An inside caliper has two legs that rock on a spool at the pivot. Design the leg; one part must serve both sides. Positions are from the pivot axis, outward and down toward the foot, with the legs parallel.

- Spool: waist 5.9 mm, between 12 mm flanges 2.83 ± 0.015 mm apart.
- A spring fork, slot 2.9 mm, presses inward 9.28 mm out and 2.75 mm above the pivot with up to 93 N. It must not slip up or down.
- A post swivels on a 4.47 mm shank, 2.88 ± 0.02 mm long, 6 mm out and 46 mm down.
- The foot touches the work 11.6 mm out and about 246 mm down, at one point, while the leg swings 18° outward.
- The leg stays on its own side of the centreline and passes down a 25 mm bore.
- Forced shut, the post pushes inward with 350 N.
- The foot rubs on steel and iron. Mass at most 50 g; 40,000 a year.

At 40,000 a year a flat leg can be blanked from strip. C45 steel lets the foot be hardened, and grinding both faces to 2.8 mm leaves 0.03 mm of play between the flanges. A flat leg can simply be turned over for the other side.

- The inner edge has a 3 mm radius arc that rocks on the waist.
- The outer edge has a notch about 1.5 mm deep: a round root for the fork, a ramp above and a square shoulder below.
- The head slopes at 34°. Left square, it would cross the centreline by about 0.9 mm at 18°.
- The post hole is reamed to 4.5 mm.
- The leg is 9.5 mm wide for stiffness and weighs 45 g. It tapers from 189 mm down, then turns outward.
- The tip is crowned to a sphere of 3 mm radius, which gives one-point contact at any swing.

Forced shut, the section at the post hole could reach about 400 MPa if the legs met only at their heels. That needs a test.

The part in FreeCAD (millimetres):

```python
"""Leg."""

import FreeCAD as App
import Part
from FreeCAD import Vector
from math import cos, radians, sin, tan

LEG_L, LEG_W, LEG_GAP = 248, 9.5, 2.5
LEG_T = 2.8
INNER = LEG_GAP / 2
OUTER = INNER + LEG_W
CORNER_R, TIP_R = 1.25, 0.6
EDGE_R, RUN_OUT = 1.2, 0.02  # the rounding stands off the faces a little, so that it leaves no step
HORN_Y, HORN_ANGLE = 0.5, 34
TAPER_Y, TAPER_ANGLE, TAPER_R = 189, 7, 20
HEEL_Y, HEEL_ANGLE, HEEL_R = 235.5, 38, 16
INSTEP_ANGLE, INSTEP_R = 31, 12
INSTEP_X = OUTER - (HEEL_Y - TAPER_Y) * tan(radians(TAPER_ANGLE))
TOE_R, TOE_X, TOE_Y = 3, 8.6, 246.5  # the tip is crowned to a sphere, so that it touches a bore in one point at any opening
SEAT_D, SEAT_LIP_R = 6, 0.6  # arc in the inner edge that rocks on the spool
NOTCH_R, NOTCH_ANGLE, SHOULDER_R = 1, 50, 0.4  # the bow's notch: a round root, a ramp above, a square shoulder below
POST_X, POST_Y = INNER + LEG_W / 2, 46
POST_HOLE = 4.5  # reamed H7
BOW_R, BOW_T, BOW_Y, CROWN_L = 14, 1.2, 13, 3
BOW_ANGLE, NECK_L = 137, 1.3  # each side is curled so far, then runs straight to the root of the fork
BOW_IN = BOW_R - BOW_T
CURL = radians(BOW_ANGLE)
BEAR_X = CROWN_L / 2 + BOW_IN * sin(CURL) + NECK_L * cos(CURL)  # where the root of a fork presses on its leg
BEAR_Y = BOW_Y + BOW_IN * cos(CURL) - NECK_L * sin(CURL)


def slope(angle):
    return tan(radians(angle))


def rounded_wire(corners):
    """A closed wire round the corners, each a point and its radius."""
    arcs = []
    for i, (corner, radius) in enumerate(corners):
        back = (corners[i - 1][0] - corner).normalize()
        ahead = (corners[(i + 1) % len(corners)][0] - corner).normalize()
        half = back.getAngle(ahead) / 2
        tangent = radius / tan(half)
        middle = (back + ahead).normalize() * (radius / sin(half) - radius)
        arcs.append(Part.Arc(corner + back * tangent, corner + middle, corner + ahead * tangent))
    edges = []
    for i, arc in enumerate(arcs):
        edges.append(Part.LineSegment(arcs[i - 1].EndPoint, arc.StartPoint).toShape())
        edges.append(arc.toShape())
    return Part.Wire(edges)


def leg_outline():
    """The right leg; turned over, it is the left one."""
    foot = LEG_L - HEEL_Y
    notch_x = BEAR_X + NOTCH_R - NOTCH_R / slope((90 - NOTCH_ANGLE) / 2)  # where its flanks meet
    notch_y = BEAR_Y - NOTCH_R
    corners = [  # x, y, radius
        (INNER, HORN_Y, CORNER_R),
        (INNER, -HEEL_Y, HEEL_R),
        (INNER + foot * slope(HEEL_ANGLE), -LEG_L, TIP_R),
        (INSTEP_X + foot * slope(INSTEP_ANGLE), -LEG_L, TIP_R),
        (INSTEP_X, -HEEL_Y, INSTEP_R),
        (OUTER, -TAPER_Y, TAPER_R),
        (OUTER, notch_y, SHOULDER_R),
        (notch_x, notch_y, NOTCH_R),
        (OUTER, notch_y + (OUTER - notch_x) / slope(NOTCH_ANGLE), CORNER_R),
        (OUTER, HORN_Y + LEG_W / slope(HORN_ANGLE), CORNER_R),
    ]
    return Part.Face(rounded_wire([(Vector(x, y, 0), radius) for x, y, radius in corners]))


def leg_spine():
    """The inner edge, from beyond the horn round the heel to beyond the tip."""
    top, foot = HORN_Y + LEG_W / slope(HORN_ANGLE), LEG_L + LEG_T - HEEL_Y
    heel = radians(HEEL_ANGLE)
    tangent = HEEL_R * tan(heel / 2)  # from the corner to either end of its arc
    start = Vector(INNER, -HEEL_Y + tangent, 0)
    middle = start + Vector(1 - cos(heel / 2), -sin(heel / 2), 0) * HEEL_R
    end = Vector(INNER + tangent * sin(heel), -HEEL_Y - tangent * cos(heel), 0)
    return Part.Wire([
        Part.LineSegment(Vector(INNER, top, 0), start).toShape(),
        Part.Arc(start, middle, end).toShape(),
        Part.LineSegment(end, Vector(INNER + foot * slope(HEEL_ANGLE), -HEEL_Y - foot, 0)).toShape(),
    ])


def leg_body(thickness):
    """The long edges and the heel are rounded and the tip is crowned; taper, instep, seat and notch have square edges."""
    round_toe = Part.makeCylinder(2 * TOE_R, 2 * TOE_R).cut(Part.makeSphere(TOE_R))
    round_toe.Placement = App.Placement(
        Vector(TOE_X, -TOE_Y, 0),
        App.Rotation(  # the sphere's seam lies clear of the leg
            Vector(-1, -slope(INSTEP_ANGLE), 0),
            Vector(0, 0, -1),
            Vector(slope(INSTEP_ANGLE), -1, 0),
            "ZXY",
        ),
    )

    top = HORN_Y + LEG_W / slope(HORN_ANGLE)
    half_w, half_t = LEG_W / 2 + RUN_OUT, thickness / 2 + RUN_OUT
    section = rounded_wire([
        (Vector(POST_X + x * half_w, top, z * half_t), EDGE_R)
        for x, z in [(-1, -1), (1, -1), (1, 1), (-1, 1)]
    ])
    rounding = leg_spine().makePipeShell([section], True, False)

    seat = SEAT_D / 2
    spool = Part.makeCylinder(seat, 2 * thickness, Vector(0, 0, -thickness))
    spool = spool.rotated(Vector(0, 0, 0), Vector(0, 0, 1), 180)  # its seam lies clear of the leg

    body = leg_outline().extrude(Vector(0, 0, thickness))
    body = body.translated(Vector(0, 0, -thickness / 2)).cut(spool)
    lips = []
    for edge in body.Edges:
        centre = edge.CenterOfMass
        upright = abs(centre.z) < thickness / 4  # all other edges lie in the top or the bottom
        if upright and 0 < centre.x < seat and -seat < centre.y < seat:
            lips.append(edge)
    return body.makeFillet(SEAT_LIP_R, lips).common(rounding).cut(round_toe)


body = leg_body(LEG_T)
post_hole = Part.makeCylinder(POST_HOLE / 2, 2 * LEG_T, Vector(POST_X, -POST_Y, -LEG_T))
result = body.cut(post_hole)
Part.show(result)
```
